Petrol tank for a mower that works across 35° banks. The tank is wide and shallow from front to back, with its width lying across the machine. This part closes it from below.

- Front and back sheets: 63 mm apart inside.
- End plates: 596 mm apart; their lower edges are 125 mm below the tank's top.
- Fuel leaves through a boss with a 16 mm spigot, midway between the ends.
- Space below: down to 225 mm under the tank's top, at the middle.
- Whole tank: at least 6 litres.
- With either side of the machine downhill, the outlet must still feed when a quarter of the fuel is left.
- Tight against petrol for life, under engine vibration.
- One per machine, 300 a year.

On a cross slope the fuel runs to one end, away from a central outlet. With a flat floor and the same volume, about 30% would be out of reach, too much.

So the floor is a shallow V. From each end it falls 80 mm over 268 mm, about 17°, to a flat 60 mm wide. Tilted 35°, the outlet runs dry with about 1.3 of 6.2 litres left, or 21%. The lowest point is 205 mm below the top, inside the space.

The flat gives the outlet boss a level seat to weld on. Its hole is 16.3 mm, at the middle.

The material is 1.5 mm S235, laser cut with the hole and folded twice. It is 63 mm wide, so it slips between front and back sheets and is welded all round. Two gentle bends mean no seam across the floor, where fuel always stands.

The part in CadQuery (millimetres):

```python
"""Tank floor, drawn where it lies in the machine: x across from the middle, y rearward, z up from the ground. The tank's top is at z = 545."""

import math

import cadquery as cq

BOX_Z = 545
TANK_W, TANK_Y, TANK_Z, TANK_T = 596, (250, 316), (420, BOX_Z), 1.5  # 6 litres
SUMP_W, SUMP_Z = 60, 340  # the floor falls to a central outlet, which still feeds from a fifth of a tank at 35 degrees
TANK_MID_Y = sum(TANK_Y) / 2
OUTLET_SPIGOT = 16

TANK_KEEL = [(-TANK_W / 2, TANK_Z[0]), (-SUMP_W / 2, SUMP_Z), (SUMP_W / 2, SUMP_Z), (TANK_W / 2, TANK_Z[0])]

# The upper face of the sheet, from right to left
slope = math.atan2(TANK_Z[0] - SUMP_Z, (TANK_W - SUMP_W) / 2)
end_x = TANK_W / 2 - TANK_T * math.sin(slope)
end_z = TANK_Z[0] + TANK_T * math.cos(slope)
bend_x = SUMP_W / 2 - TANK_T * math.tan(slope / 2)
upper = [(end_x, end_z), (bend_x, SUMP_Z + TANK_T), (-bend_x, SUMP_Z + TANK_T), (-end_x, end_z)]

result = (
    cq.Workplane("XZ", origin=(0, TANK_MID_Y, 0))
    .polyline(TANK_KEEL + upper)
    .close()
    .extrude((TANK_Y[1] - TANK_Y[0]) / 2 - TANK_T, both=True)
    # bends, with an inner radius of one thickness
    .faces("+Z").edges("|Y").fillet(TANK_T)
    .faces("-Z").edges("|Y").fillet(2 * TANK_T)
    # outlet
    .faces("-Z").workplane(centerOption="CenterOfBoundBox")
    .hole(OUTLET_SPIGOT + 0.3)
)
```
